A plastic cap closes the back of a robot joint and needs a seal to IP54. The housing is a 116 mm cylinder cut off by a plane at 23° to square, and its rim is roughly 3 to 4 mm wide. The cap stops on its own screw seats, which leaves a 2 mm gap between the rim and a ledge in the cap, 2.2 mm wide, with the cap's skirt round the outside. Only four M3 screws hold it, and they pull on plastic. The cap comes off for service. 12,000 seals a year.

With four small screws pulling on plastic, the seal must close at a low force, so I take closed-cell foam rather than solid rubber. It is 3 mm thick and is squeezed to the 2 mm gap, by a third.

A round ring would not follow the rim. A cylinder cut at 23° gives an ellipse that is longer by 1 / cos 23° = 1.086. At 115.6 mm of width that would be 125.6 mm; I make the gasket 124.7 mm long, which keeps it just inside the cap's skirt, which leans across the gap because the joint's axis does.

The band is 3.1 mm wide, about the rim's own width. The cap's ledge squeezes only the outer part of it, 1.4 mm at the rim's high end and 2.4 mm at the low end; the rest lies free inside the cap. Lying flat, the gasket has no slope left in it, so a steel-rule die cuts it square from sheet.

CAD program (FreeCAD, mm):

```python
"""Large cap gasket."""

import math

import FreeCAD as App
import Part
from FreeCAD import Vector

r = 58
RIM_TILT = 23
GASKET_T, GASKET_GAP, GASKET_W = 3, 2, 3.1  # closed-cell foam, squeezed by a third in the cap's rebate


def tan(degrees):
    return math.tan(math.radians(degrees))


def elliptic_disc(center, along, across, height):
    edge = Part.Ellipse(center, along, across).toShape()
    return Part.Face(Part.Wire([edge])).extrude(Vector(0, 0, height))


across, lean = r - 0.2, GASKET_GAP * tan(RIM_TILT) / 2
along = across * math.hypot(1, tan(RIM_TILT)) - lean
center = Vector(lean, 0, 0)
gasket = elliptic_disc(center, along, across, GASKET_T).cut(
    elliptic_disc(center, along - GASKET_W, across - GASKET_W, GASKET_T))

result = gasket
Part.show(result)
```
